This is the fixed half of a folding joint in a drone's arm. The datum is on the arm's axis level with the hinge, x outward, y to the left.

- Inner tube: carbon, 39.9 mm outside and 37 mm inside, ends at x = -16, with 4.1 mm holes top and bottom at x = -50 and -26.
- Hinge: upright M5 bolt at (0, -35). The moving knuckle with its washers is 35.7 mm high. The arm folds 120° clockwise and needs a stop.
- Open, the moving half meets this one at x = 23. A hand-turned sleeve, threaded Tr 48 × 3 inside, draws them together; its mouth comes home at x = 8.
- A holding clip, 12 mm wide with an eye 35.6 mm high, turns on an upright M4 screw at (-8, 33). It swings 150° from beside the tube and needs a stop at each end.
- A 10 mm cable bundle passes at y = -12.
- Load: 147 N of lift at x = 462.
- Outdoors; 9,000 a year.

Tube socket, hinge, thread and clip pivot must keep their places to each other, so one die casting holds them all; at 9,000 a year it beats milling from bar.

Lift gives 147 N × 439 mm = 64.5 N m at the mating face, which the sleeve holds with about 2.9 kN. The thread sits on a spigot of the full 48 mm, with a blunt start so that a hurried hand can't cross it. A collar just behind the sleeve's mouth shows when it is home.

Two ears, 36 mm apart and 6 mm thick, carry hinge and clip. A face 7.5 mm behind the pivot stops the folded arm, and the walls of the clip's slot stop the clip. The spigot is open on the hinge side for knuckle and cable.

The tube is bonded 44 mm deep. Four short M4 screws seat on the casting and end at the tube's bore, so they neither crush it nor touch the leads.

The part in build123d (millimetres):

```python
"""Inner fitting."""

import math
from build123d import *

DRAFT = 1
FINE_DRAFT = 0.6  # ribs, bosses and cores
SOCKET_D = 40
FOLD_ANGLE = 120
PIVOT_Y = -35
PIVOT_D = 5.1
BARREL_R, BARREL_START = 23, -60
INNER_TUBE_END = -16
EAR_BACK, EAR_R = -15, 7
EAR_IN, EAR_OUT = 18, 24
STOP_FACE = 7.5  # behind the pivot
SPIGOT_D = 48
SPIGOT_PITCH = 3
SPIGOT_ROOT_D = 44.5
THREAD_TIP, THREAD_ANGLE = 1.1, 30
THREAD_START, BUTT_X = 12.5, 23
RELIEF_D = SPIGOT_ROOT_D - 0.3
SOCKET_SCREW_X = (-50, -26)
PIN_SEAT = 24.5
SOCKET_PAD = (38, 11)
BLUNT_CUTTER, BLUNT_SINK = 6, 0.15  # the thread starts blunt, at its full section
SPIGOT_BLUNT_R = (SPIGOT_ROOT_D + BLUNT_CUTTER) / 2 - BLUNT_SINK
SPIGOT_BLUNT = [(BUTT_X - 2, 60, 175), (BUTT_X - 1, 175, 230)]  # level, first and last angle of each cut
PIVOT_LEAD_IN = 6
SLEEVE_START = 8
CLIP_PIVOT, CLIP_PAD = (-8, 33), 2
CLIP_W = 12
CLIP_SWING = 270 - FOLD_ANGLE  # from beside its own arm to square to the drone's next arm, which the clip holds when folded


def polar(radius, angle):
    return radius * math.cos(math.radians(angle)), radius * math.sin(math.radians(angle))


def turned(point, angle):
    """A point of the plan, turned about the origin."""
    c, s = polar(1, angle)
    return point[0] * c - point[1] * s, point[0] * s + point[1] * c


def lean(height, draft=FINE_DRAFT):
    """How far a drafted wall leans over its height."""
    return abs(height) * math.tan(math.radians(draft))


FOOT = (Align.CENTER, Align.CENTER, Align.MIN)
ALONG_X = (0, 90, 0)


def half_section(*points):
    """A closed outline in the XZ plane, to be revolved: (r, z) about Z, or (x, r) about X."""
    with BuildSketch(Plane.XZ) as section:
        Polygon(*points, align=None)
    return section.sketch


def drafted(sketch, z0, z1, draft=DRAFT):
    """A plan at height z0, carried to z1 with its walls leaning in."""
    solids = []
    for face in sketch.faces():
        solid = Solid.extrude_taper(face if face.normal_at().Z > 0 else -face, (0, 0, abs(z1 - z0)), draft)
        solids.append(Pos(0, 0, z0) * (solid if z1 > z0 else solid.mirror(Plane.XY)))
    return solids


def peg(diameter, z0, z1, draft=FINE_DRAFT):
    """A drafted round boss or core pin on the z axis, with that diameter at its tip, z1."""
    with BuildPart() as pin:
        revolve(half_section((0, z0), (diameter / 2 + lean(z1 - z0, draft), z0), (diameter / 2, z1), (0, z1)), Axis.Z)
    return pin.part


def pad(length, width, radius=0):
    """A rectangular plan about the origin."""
    with BuildSketch() as plan:
        RectangleRounded(length, width, radius) if radius else Rectangle(length, width)
    return plan.sketch


def tube_core(mouth, floor):
    """A tapered core along x for an arm tube's socket, with stock for sizing."""
    radius = SOCKET_D / 2 - 0.3
    with BuildPart() as core:
        revolve(half_section((mouth, 0), (mouth, radius), (floor, radius - lean(floor - mouth)), (floor, 0)), Axis.X)
    return core.part


def thread_groove(root_d, reach, first, turns):
    """Turns of a right-handed trapezoidal groove about z, open by reach from its root; it passes +x at the height first."""
    root, flare = root_d / 2, abs(reach) * math.tan(math.radians(THREAD_ANGLE / 2))
    section = half_section((root, -THREAD_TIP / 2), (root + reach, -THREAD_TIP / 2 - flare), (root + reach, THREAD_TIP / 2 + flare), (root, THREAD_TIP / 2))
    with BuildPart() as turn:
        with BuildLine() as path:
            Helix(SPIGOT_PITCH, SPIGOT_PITCH, root)
        sweep(section, path.line, is_frenet=True)
    return [Pos(0, 0, first + k * SPIGOT_PITCH) * turn.part for k in range(turns)]


def blunt_start(radius, cuts, end):
    """The room of the cutter that takes away a thread's incomplete first turn; its centre runs on that radius about z."""
    with BuildPart() as room:
        for level, first, last in cuts:
            with BuildSketch(Plane.XY.offset(level)):
                with BuildLine() as path:
                    CenterArc((0, 0), radius, first, last - first)
                SlotArc(path.line.edge(), BLUNT_CUTTER)
            extrude(amount=end - level, dir=(0, 0, 1))
    return room.part


def spigot_thread():
    """The threaded land of the inner fitting's spigot, along z."""
    crest = SPIGOT_D / 2
    with BuildPart() as land:
        revolve(half_section((0, THREAD_START), (crest, THREAD_START), (crest, BUTT_X), (0, BUTT_X)), Axis.Z)
        for turn in thread_groove(SPIGOT_ROOT_D, 2, THREAD_START - 1.5 * SPIGOT_PITCH, 6):
            add(turn, mode=Mode.SUBTRACT)
        add(blunt_start(SPIGOT_BLUNT_R, SPIGOT_BLUNT, BUTT_X + 1), mode=Mode.SUBTRACT)
    return land.part


def fork_lead_in(reach):
    """Flares the room between two ears toward +x, for what goes in between them"""
    with BuildPart() as flare:
        extrude(half_section((0, -EAR_IN), (3, -EAR_IN - 1.2), (reach, -EAR_IN - 1.5), (reach, EAR_IN + 1.5), (3, EAR_IN + 1.2), (0, EAR_IN)), amount=EAR_R + 2, both=True)
    return flare.part


def fold_channel(reach=3):
    """The way for the leads through the inner fitting, open toward the pivot for the knuckle."""
    with BuildSketch() as section:
        SlotCenterToCenter(-2 * PIVOT_Y, 2 * (EAR_IN + lean(BUTT_X + reach)), rotation=90)
    with BuildPart() as channel:
        add(Pos(0, PIVOT_Y) * Rot(*ALONG_X) * drafted(section.sketch, BUTT_X + reach, -STOP_FACE, FINE_DRAFT)[0])
        add(Rot(*ALONG_X) * peg(2 * EAR_IN - 0.6, -STOP_FACE, INNER_TUBE_END))
        add(Pos(EAR_R - 2, PIVOT_Y) * fork_lead_in(BUTT_X + reach - EAR_R + 2))
    return channel.part


def clip_slot():
    """The room between the ears in which the parking clip swings; its two walls are the clip's stops."""
    half, corner = CLIP_W / 2, CLIP_W / 2 * math.tan(math.radians(90 - CLIP_SWING / 2))
    with BuildPart() as slot:
        with BuildSketch():
            with Locations(CLIP_PIVOT):
                Polygon((-20, -half), (corner, -half), turned((25, -half), 180 - CLIP_SWING), (25, 20), (-20, 20), align=None)
        extrude(amount=EAR_IN + 1, both=True)
        add(Pos(0, CLIP_PIVOT[1]) * Rot(-90, 0, 0) * drafted(pad(100, 2 * (EAR_IN + lean(25))), 25, -half - 1, FINE_DRAFT)[0], mode=Mode.INTERSECT)
        add(Pos(*CLIP_PIVOT) * Rot(0, 0, 90) * Pos(EAR_R - 2.5, 0) * fork_lead_in(15))
    return slot.part


machined = True

end, spigot = (THREAD_START, RELIEF_D / 2) if machined else (BUTT_X + 0.5, SPIGOT_D / 2 + 0.4)
with BuildSketch() as ears:
    Polygon((EAR_BACK, CLIP_PIVOT[1] + EAR_R), (EAR_BACK, -18), (-STOP_FACE - 6, PIVOT_Y - EAR_R), (EAR_R, PIVOT_Y - EAR_R), (EAR_R, CLIP_PIVOT[1] - 1), (CLIP_PIVOT[0] + 4, CLIP_PIVOT[1] + EAR_R), align=None)
    fillet(ears.vertices().filter_by(lambda v: v.Y > CLIP_PIVOT[1] or v.X > 0 > v.Y), EAR_R - 0.5)
with BuildPart() as barrel:
    revolve(half_section((BARREL_START, 0), (BARREL_START, BARREL_R - 0.7), (BARREL_START + 1.5, BARREL_R), (EAR_R - 2, BARREL_R), (EAR_R - 0.5, SPIGOT_D / 2 + 0.4), (SLEEVE_START - 0.3, SPIGOT_D / 2 + 0.4),
                         *([(SLEEVE_START - 0.3, spigot)] if machined else []), (end, spigot), (end if machined else end + 1.5, 0)), Axis.X)
    if machined:
        add(Rot(*ALONG_X) * spigot_thread())
with BuildPart() as fitting:
    for z in (EAR_OUT, -EAR_OUT):
        add(drafted(ears.sketch, 0, z))
        add([Pos(-8, 16.5) * drafted(pad(7, 13, 1.5), z, z / 4, 2)[0], Pos(1.4, 19) * drafted(pad(6.4, 18.4, 1.5), z, z / 16, 2)[0]], mode=Mode.SUBTRACT)
        add([Pos(x, 0) * drafted(pad(2.6, 2 * BARREL_R + 3), 0, z / 2)[0] for x in (BARREL_START + 4, -42, -34, -21)])
    for side in (-1, 1):  # a flat pad for the socket's screws, with a round boss between them
        add(Pos(sum(SOCKET_SCREW_X) / 2, 0) * drafted(pad(*SOCKET_PAD, 2), side * SOCKET_D / 4, side * PIN_SEAT, 2)[0])
    add(Pos(sum(SOCKET_SCREW_X) / 2, 0) * peg(8, PIN_SEAT, PIN_SEAT + 0.8, 20))
    add(Pos(*CLIP_PIVOT) * peg(8, 1 - EAR_OUT, -EAR_OUT - CLIP_PAD, 10))
    add(barrel.part)
    with BuildSketch():
        Polygon((EAR_BACK + 4, -20), (-38, -20), (EAR_BACK + 4, PIVOT_Y - 3), align=None)
    extrude(amount=1.5, both=True)  # gusset behind the ears
    add([tube_core(BARREL_START, INNER_TUBE_END), fold_channel(), clip_slot()], mode=Mode.SUBTRACT)
    if machined:
        revolve(half_section((BARREL_START, 0), (BARREL_START, SOCKET_D / 2 + 0.5), (BARREL_START + 0.5, SOCKET_D / 2), (INNER_TUBE_END, SOCKET_D / 2), (INNER_TUBE_END, 0)), Axis.X, mode=Mode.SUBTRACT)
        for places, diameter in (([(0, PIVOT_Y)], PIVOT_D), ([(x, 0) for x in SOCKET_SCREW_X] + [CLIP_PIVOT], 4)):
            with Locations(*places):
                Cylinder(diameter / 2, 2 * (EAR_OUT + CLIP_PAD), mode=Mode.SUBTRACT)
        with Locations(CLIP_PIVOT):
            Cylinder(4.1 / 2, EAR_OUT, align=FOOT, mode=Mode.SUBTRACT)
        with Locations((0, PIVOT_Y, EAR_OUT)):
            CounterSinkHole(PIVOT_D / 2, PIVOT_LEAD_IN / 2, 1, 90)

result = fitting.part
```
